Beside a measuring machine's stone table runs a cable trough. This part closes its front end and holds two sockets that operators use every day. Positions are (right, up) from the table's upper right front edge.

- The table's front has M6 threads at (−80, −35) and (−25, −35).
- The trough's outer wall ends at 110 and its floor at −172. A block in its corner has M5 threads at (98, −110) and (98, −150).
- Sockets: M20 x 1 body, 25 mm collar, fixed by a nut behind, at (30, −70) and (70, −70).
- A fabric way cover is taped to the back, just below the table's surface.
- Don't rise above the table.
- Pulls of 100 N on a plug; knocks from shoes and parts; oil mist.
- 200 a year.

All the fixing points lie in the plane of the table's front, so a flat plate covers them. It is laser-cut from 5052 aluminium, which doesn't rust where shoes wear the powder coat.

The plate is 215 x 172 mm. It starts 105 mm to the left of the table's edge, to take both M6 screws, and ends flush with the trough's wall and floor and with the table's surface.

A plug is pulled between the last M6 screw and the trough's block, 123 mm apart: 100 × 123/4 = 3.1 N·m. At 6 mm thick, less a socket hole, that makes about 3.4 MPa, so the plate feels solid under the hand and has plenty left for knocks.

A plain plate would take neither screws nor sockets, so it has six through holes: 20.5 mm at (30, −70) and (70, −70) for the sockets, 6.6 mm at (−80, −35) and (−25, −35) for the M6 screws, and 5.5 mm at (98, −110) and (98, −150) for the M5 screws.

The socket holes are 40 mm apart, which leaves 15 mm between the collars for fingers. Corners have 4 mm radii.

CAD program (FreeCAD, mm):

```python
"""Front plate. The table's upper right front edge is at x = 420, y = 0, z = 0; x points right, y up and z out from the table's front."""

import FreeCAD as App
import Part
from FreeCAD import Vector

TABLE_T = 170
TROUGH_X, TROUGH_T = (285, 530), 2
FRONT_PLATE_X, FRONT_PLATE_T = 315, 6
HOLES = {  # by diameter, all through
    20.5: [(450, -70), (490, -70)],  # sockets
    6.6: [(340, -35), (395, -35)],  # M6 screws into the table
    5.5: [(518, -110), (518, -150)],  # M5 screws into the trough's block
}

width = TROUGH_X[1] - FRONT_PLATE_X
height = TABLE_T + TROUGH_T
t = FRONT_PLATE_T

plate = Part.makeBox(width, height, t, Vector(FRONT_PLATE_X, -height, 0))
plate = plate.makeFillet(4, [e for e in plate.Edges if e.BoundBox.ZLength > t / 2])

holes = [
    Part.makeCylinder(d / 2, t + 2, Vector(x, y, -1))
    for d, spots in HOLES.items()
    for x, y in spots
]
plate = plate.cut(holes)

result = plate
Part.show(result)
```
